A food machine's camshaft needs a bearing near its middle, where the cams press hardest. The shaft is 25 mm in diameter, but a key seat 8 mm wide and 4 mm deep runs along it there. Design the piece that lets the bearing sit at that spot.

- It fills the 25 mm between two cams. Measure from the face of the first cam.
- The bearing is a 6806: 30 mm bore, 42 mm outside, 7 mm wide. It lies from 1.5 to 8.5 mm and is pressed on from the first cam's side.
- The bearing must be located endwise on the side away from the first cam.
- The piece slides onto the shaft from its end, over the key seat.
- Radial load is about 900 N at 43 rpm, in an enclosed, greased space.
- 60 are needed a year.

A bearing straight on the shaft would sit across an 8 mm slot, so a closed ring has to bridge it. I turn and bore the sleeve from C45 and grind only the journal.

The bore is 25.04 mm, which slides along the 25 mm shaft with little play. The journal is 30.01 mm for a press fit in the bearing's inner ring. That leaves a wall of 2.5 mm, carried by the shaft everywhere except over the key seat.

The journal is 8.5 mm long and ends at a 34 mm shoulder, so the 7 mm bearing comes to rest at 1.5 to 8.5 mm as asked. A 0.5 mm chamfer starts it on. In a plain corner a grinding wheel leaves a radius, and the bearing's own corner clears only 0.3 mm: a radius of 0.5 mm would stop the ring about 0.2 mm short of the shoulder. So I turn a groove 1 mm wide and 0.2 mm deep in the journal at the shoulder, where the wheel runs out; it still leaves 2.3 mm of wall. Beyond the shoulder the sleeve stays 34 mm across to its full 25 mm length, and so keeps the two cams apart without another piece.

CAD program (CadQuery, mm):

```python
"""Bearing sleeve. Takes a cam spacer's place, and carries the middle bearing over the camshaft's key seat."""

import cadquery as cq

CAMSHAFT_D, CAM_T, CAM_OFFSET, CAM_PLAY = 25, 10, 7, 0.04
MIDDLE_X = -13
CAM_SPACER_D = 34
RELIEF_W, RELIEF_DEPTH = 1, 0.2  # the groove where the grinding wheel runs out, so that the bearing reaches its shoulder
TOOLS = ("press", "transfer", "upper claw", "cutter", "ram", "mouth", "lower claw", "opener")
LEVER_X = dict(zip(TOOLS, (-140, -105, -70, -35, 0, 35, 70, 160)))
LEAD = 0.5  # the lead-in chamfer of seats and shaft ends
BEARING = {608: (8, 22, 7), 6000: (10, 26, 8), 6201: (12, 32, 10), 6202: (15, 35, 11), 6205: (25, 52, 15), 6806: (30, 42, 7)}
JOURNAL = {size: bore + (0.005 if bore < 10 else 0.01) for size, (bore, _, _) in BEARING.items()}  # k5

CAM_SPACER_L = LEVER_X["mouth"] - LEVER_X["ram"] - CAM_T
BEARING_SLEEVE_X = LEVER_X["cutter"] + CAM_OFFSET + CAM_T

bore, shoulder = CAMSHAFT_D + CAM_PLAY, MIDDLE_X + BEARING[6806][2] / 2 - BEARING_SLEEVE_X
root = JOURNAL[6806] - 2 * RELIEF_DEPTH

result = (
    cq.Workplane("XY")
    .circle(JOURNAL[6806] / 2)
    .extrude(shoulder - RELIEF_W)
    .faces("<Z")
    .edges()
    .chamfer(LEAD)
    .faces(">Z")
    .workplane()
    .circle(root / 2)
    .extrude(RELIEF_W)
    .faces(">Z")
    .workplane()
    .circle(CAM_SPACER_D / 2)
    .extrude(CAM_SPACER_L - shoulder)
    .faces(">Z")
    .edges()
    .chamfer(0.3)
    .faces(">Z")
    .workplane()
    .hole(bore)
)
```
